Above two rear doors of a kiosk, a strip of the canopy's frame lies open, and this panel covers it and also stops the shut doors from being lifted off their hinges, whose pins are 30 mm long. Taking heights from the doors' top edge and widths from the middle line, the frame's flat rear face runs up to the roof's underside at 180 mm and out to ±908 mm, with M5 threads at −570, 30 and 630 mm, all 150 mm up; the doors shut against the same plane and are 21.5 mm thick, with steel uprights beside the middle line that reach their top edge. It hangs indoors, and 24 are made a year.

A door that can't rise 30 mm can't leave its pins. The panel lies on the plane against which the doors shut, so its lower edge stands right over the ends of their inner uprights. I leave 1 mm there: enough for the doors to swing free, and far too little to unhook them. An open door swings out from under the panel and can still be lifted off for service.

The force of someone who heaves at a door runs in the sheet's own plane, where 1.5 mm of steel is stiff. A thicker sheet is not needed.

The panel is 1,816 × 179 mm and covers the frame up to the roof. Three 6.5 mm holes meet the M5 threads with play for the welded frame's scatter.

It is DC01, cut flat by laser and powder coated, with no bends. The coat is masked off under the screws' heads, as the panel is earthed through them.

The model, in OpenSCAD:

```openscad
// Crown back. y is the height above the floor, with the doors' top edge at OVER; x = 0 is the middle line.

$fn = 96;

HEIGHT = 2600;
CEILING = 2395;
PANEL = 12;
SHELL = 2 * PANEL; // the ceiling's sheet and its backing, whose top is level with the doors' top edge
OVER = CEILING + SHELL;
CLAD = 1.5;
ROOF = 1;
CROWN = HEIGHT - ROOF - OVER;
TUBE = 60;
FRAME_HALF = 908;
ROOF_SCREW_X = [-600, 0, 600];
CLEAR_5 = 5.5;

module oblong(u, v) {
    translate([min(u), min(v)])
        square([abs(u[1] - u[0]), abs(v[1] - v[0])]);
}

module rounds(spots, d) {
    for (spot = spots)
        translate(spot)
            circle(d = d);
}

CROWN_BACK_SCREWS = [for (x = ROOF_SCREW_X) [x + 30, HEIGHT - ROOF - TUBE / 2]];
u = [-FRAME_HALF, FRAME_HALF];
v = [OVER + 1, OVER + CROWN];
thick = CLAD;
holes = CROWN_BACK_SCREWS;
d = CLEAR_5 + 1;

linear_extrude(height = thick)
    difference() {
        oblong(u, v);
        rounds(holes, d);
    }
```
